- Indicator that shows through a breaker's front window whether its closing spring is charged.
- Datum: the fixed steel rod, Ø12, on which it turns; x from the breaker's middle.
- Window: x 14.5 to 41.5, from 7 mm below the rod's axis to 6.5 mm above. Its frame ends 36.6 mm ahead of the axis.
- Free width on the rod: x 4 to 39, between a latch and a frame plate. The plate's front edge stands 27 mm ahead of the axis.
- It follows a Ø8 pin that reaches to x 25. Discharged, the pin is 38 mm behind the axis and 1 mm above; charged, 21 mm behind and 8 mm below.
- A light spring at x 28.5, anchored 18 mm ahead of the axis and 27 mm below, keeps it against the pin. It hooks onto a steel peg, Ø2 and 10 mm long, that is pressed into the flag.
- The two states must never show together.
- It sits among 230 V wiring and mustn't feed a fire.
- 3,000 operations; 2,000 a year.

The pin's path turns the flag by about 23°, and that sizes the display. Seen from the rod, the window covers 22° of a drum of 36 mm radius. So each state gets its own field, still to be printed, and from straight ahead neither shows a strip of the other. But the turn has only 1° to spare, or 0.6 mm, and from 45° above or below one sees up to 1.7 mm further round the drum. So the print must leave a 4 mm band bare between the fields, from 12 to 16 mm above the drum's lower edge, measured round the drum. The drum spans 56°, enough for both, and runs 0.6 mm behind the window's frame.

The drum is 34 mm long and fills the room between latch and plate. It covers 24 of the window's 27 mm; the plate stands in the way of the rest, because the drum's end swings back past the plate's front edge.

The tail lies under the pin, and the spring pulls the flag's front down, so the tail follows the pin both ways without a slot.

Drum, spoke, hub and tail come out of one mould, in flame-retardant PC-ABS. The parting runs through the 3 mm thick spoke and tail, and everything tapers from there to both ends. Two core pins form the bore and meet in the middle, where it is tightest at 12.15 mm. A loose fit is right here: the load is only a light spring.

CAD program (CadQuery, mm):

```python
"""Charge flag. x = 0 is its own middle, 21.5 from the breaker's; y runs rearward and z up from the rod's axis.
Discharged, it stands with its tail 1.5 degrees higher than drawn."""

import math
import cadquery as cq

DRAFT = 0.5
ORIGIN = (0, 0)
SPRING_EYE = 2
FLAG_HUB = 16.3
FLAG_BORE = 12.15
FLAG_ENDS = (-17, 17)
FLAG_WEB = (-1.5, 1.5)
FLAG_R = 36
FLAG_SPOKE_AT = 187
FLAG_EYE_R = 18


def polar(about, radius, angle):
    return about[0] + radius * math.cos(math.radians(angle)), about[1] + radius * math.sin(math.radians(angle))


def cored_bearing(ends, diameter):
    """A bore along x that two tapered pins form; they meet at the parting, where it has this diameter."""
    start, end = ends
    radius = diameter / 2
    flare = math.tan(math.radians(DRAFT))
    return (
        cq.Workplane("XY")
        .polyline([(start, 0), (start, radius - start * flare), (0, radius), (end, radius + end * flare), (end, 0)])
        .close()
        .revolve(360, (0, 0), (1, 0))
    )


def flag_drum():
    """A drum segment behind a window, on a spoke and a hub."""
    inner = FLAG_R - 2.2
    drum = (
        cq.Workplane("YZ")
        .moveTo(*polar(ORIGIN, FLAG_R, 157))
        .threePointArc(polar(ORIGIN, FLAG_R, 185), polar(ORIGIN, FLAG_R, 213))
        .lineTo(*polar(ORIGIN, inner, 213))
        .threePointArc(polar(ORIGIN, inner, 185), polar(ORIGIN, inner, 157))
        .close()
        .extrude(FLAG_ENDS[1], both=True, taper=DRAFT)
    )
    hub = cq.Workplane("YZ").circle(FLAG_HUB / 2).extrude(FLAG_ENDS[1], both=True, taper=DRAFT)
    spoke = (
        cq.Workplane("YZ")
        .transformed(rotate=(0, 0, FLAG_SPOKE_AT))
        .center((FLAG_R - 1) / 2, 0)
        .rect(FLAG_R - 1, 6)
        .extrude(FLAG_WEB[1], both=True, taper=DRAFT)
    )
    return hub.union(spoke).union(drum)


def make_charge_flag():
    """A spring holds its tail up against the pin that it follows."""
    leg = 3 / math.tan(math.radians(67.5))
    tail = (
        cq.Workplane("YZ")
        .moveTo(-3, 0)
        .lineTo(-3, -10 + 2.9)
        .tangentArcPoint((-3 + 2.9, -10), relative=False)
        .lineTo(49 - 2.9, -10)
        .tangentArcPoint((49, -10 + 2.9), relative=False)
        .lineTo(49, -4 - 2.9)
        .tangentArcPoint((49 - 2.9, -4), relative=False)
        .lineTo(9 + leg, -4)
        .tangentArcPoint(polar((9, -4), leg, 135), relative=False)
        .lineTo(5, 0)
        .close()
        .extrude(FLAG_WEB[1], both=True, taper=DRAFT)
    )
    eye = (
        cq.Workplane("YZ")
        .moveTo(*polar(ORIGIN, FLAG_EYE_R, FLAG_SPOKE_AT))
        .circle(SPRING_EYE / 2)
        .extrude(FLAG_WEB[1], both=True)
    )
    return flag_drum().union(tail).cut(cored_bearing(FLAG_ENDS, FLAG_BORE)).cut(eye)


result = make_charge_flag()
```
